When a 1.2 kg quadcopter lands tail first on gravel, this part touches the ground; it also houses the radio receiver and holds its antenna. With y aft from midway between the motors and z up from the ground, it hangs under a deck at z 12 whose rear edge is at y 48, on M3 screws that go up into posts at (±10, 43) and must stay tight. A cooler ends at y 36 ahead of it. The receiver measures 18 x 11 x 3 mm. The antenna lies across the aircraft: a hub of 4.4 mm diameter and 37 mm length with thin rods at both ends, and a lead of 1.1 mm to the receiver. It must go in without tools. Make 5,000 a year.

Landing shocks call for an elastic part, so the skid is moulded in TPU. The mould parts at the top face, but its line steps down to z 7.7 at the hollows in both sides and to z 2 along the sloping tail end, which reaches 6 mm further aft than the top face and would be trapped in a cavity parted flat. The antenna groove's lips, 0.3 mm a side, stretch off their rib.

TPU creeps under a screw head. Each screw therefore clamps through a 3 mm metal spacer, pressed into a 4.3 mm bore, and the head sits in a pocket at z 9. The front corners are slanted only from (±13, 38.5) to (±14.3, 40): a slant from (±11, 38.5) to (±14.3, 42) would leave 0.2 mm of TPU beside this pocket at its foot and 0.6 mm at z 9, too thin to fill. The thinnest wall, at the sides, is 0.7 mm at the foot and 1.1 mm at z 9.

The foot reaches the ground only between y 57.5 and 70.5, well behind the screws, so the long soft body can flex. A core from above, 8.5 mm deep, lightens the thick block between the screws.

The receiver lies in a pocket of 19 x 12 mm, 4.5 mm deep, open upward and sheltered from stones. Behind it a groove runs across the foot for the antenna. The groove's bore is 4.1 mm and its throat 3.5 mm, so the 4.4 mm hub snaps in from below by hand and stays squeezed. A small hole leads its cable up to the receiver.

CAD program (CadQuery, mm):

```python
"""Tail skid."""

import math
import cadquery as cq

PLATE_T = 3
ARM_T = 6
BOTTOM_Z = 3
ARM_Z = BOTTOM_Z + PLATE_T
MIDDLE_Z = ARM_Z + ARM_T
SPACER_D, SPACER_L, SOFT_PRESS = 4.5, 3, 0.2  # metal spacers carry the screws' clamp through the soft pieces
REAR_POST = (10, 43)
GUARD_POCKET_D = 6.2
DRAFT = 1
SKID_SIDE = [(38.5, 12), (38.5, 1.5), (47.2, 1.5), (47.7, 5.3), (54.5, 5), (57.5, 0), (70.5, 0), (71, 2), (67, 10), (65, 12)]
SKID_PLAN = [(13, 38.5), (14.3, 40), (14.3, 72)]  # the front corners are full enough to wall in the screws' head pockets
SKID_SEAT_Z, SKID_POCKET, SKID_POCKET_AT, SKID_SCOOP = MIDDLE_Z - SPACER_L, (19, 12, 4.5), 55.2, [(51, 12.1), (53, 7.5), (62, 7.5), (63.5, 12.1)]
SKID_CORE, SKID_CORE_DEEP = (9.6, 5), 8.5
DIPOLE_AT = (0, 63.5, 3.6)
DIPOLE_HUB_D = 4.4
DIPOLE_BORE = 4.1
DIPOLE_THROAT = 3.5


def both(*points):
    """Each place on the left side, and its twin on the right."""
    return [(side * x, *rest) for x, *rest in points for side in (1, -1)]


def whole(half):
    """A symmetric outline from its left half."""
    return [*half, *((-x, y) for x, y in reversed(half))]


def lean(height, draft=DRAFT):
    """How far a drafted wall leans over that height."""
    return height * math.tan(math.radians(draft))


x, y, z = DIPOLE_AT
wide, long, deep = SKID_POCKET

skid = (
    cq.Workplane("XY", origin=(0, 0, MIDDLE_Z))
    .polyline(whole(SKID_PLAN)).close()
    .extrude(-MIDDLE_Z, taper=2 * DRAFT)
)
skid = skid.intersect(cq.Workplane("YZ").polyline(SKID_SIDE).close().extrude(20, both=True))

pocket = cq.Workplane("XY", origin=(0, SKID_POCKET_AT, MIDDLE_Z)).rect(wide, long).extrude(-deep, taper=2 * DRAFT)
core = cq.Workplane("XY", origin=(0, REAR_POST[1], MIDDLE_Z)).rect(*SKID_CORE).extrude(-SKID_CORE_DEEP, taper=2 * DRAFT)
skid = skid.cut(pocket).cut(core)

floor = [(py, max(pz, 9.5)) for py, pz in SKID_SCOOP]
scoop = (
    cq.Workplane("YZ", origin=(14.4, 0, 0))
    .polyline(SKID_SCOOP).close()
    .workplane(offset=12.3 - 14.4)
    .polyline(floor).close()
    .loft(ruled=True)
)
skid = skid.cut(scoop).cut(scoop.mirror("YZ"))

posts = cq.Workplane("XY").pushPoints(both(REAR_POST))
skid = skid.cut(posts.circle(GUARD_POCKET_D / 2 + lean(SKID_SEAT_Z)).extrude(SKID_SEAT_Z, taper=DRAFT))
posts = cq.Workplane("XY").pushPoints(both(REAR_POST))
skid = skid.cut(posts.circle((SPACER_D - SOFT_PRESS) / 2).extrude(MIDDLE_Z + 1))

bore = cq.Workplane("YZ").center(y, z).circle(DIPOLE_BORE / 2).extrude(20, both=True)
throat = (
    cq.Workplane("YZ")
    .polyline([
        (y - DIPOLE_HUB_D / 2, -0.1),
        (y + DIPOLE_HUB_D / 2, -0.1),
        (y + DIPOLE_THROAT / 2, z - 1),
        (y - DIPOLE_THROAT / 2, z - 1),
    ])
    .close()
    .extrude(20, both=True)
)
skid = skid.cut(bore.union(throat))

lead = cq.Workplane("XY", origin=(0, y, 0)).circle(1.5).extrude(MIDDLE_Z, taper=DRAFT)  # for the antenna's lead
skid = skid.cut(lead)

result = skid
```
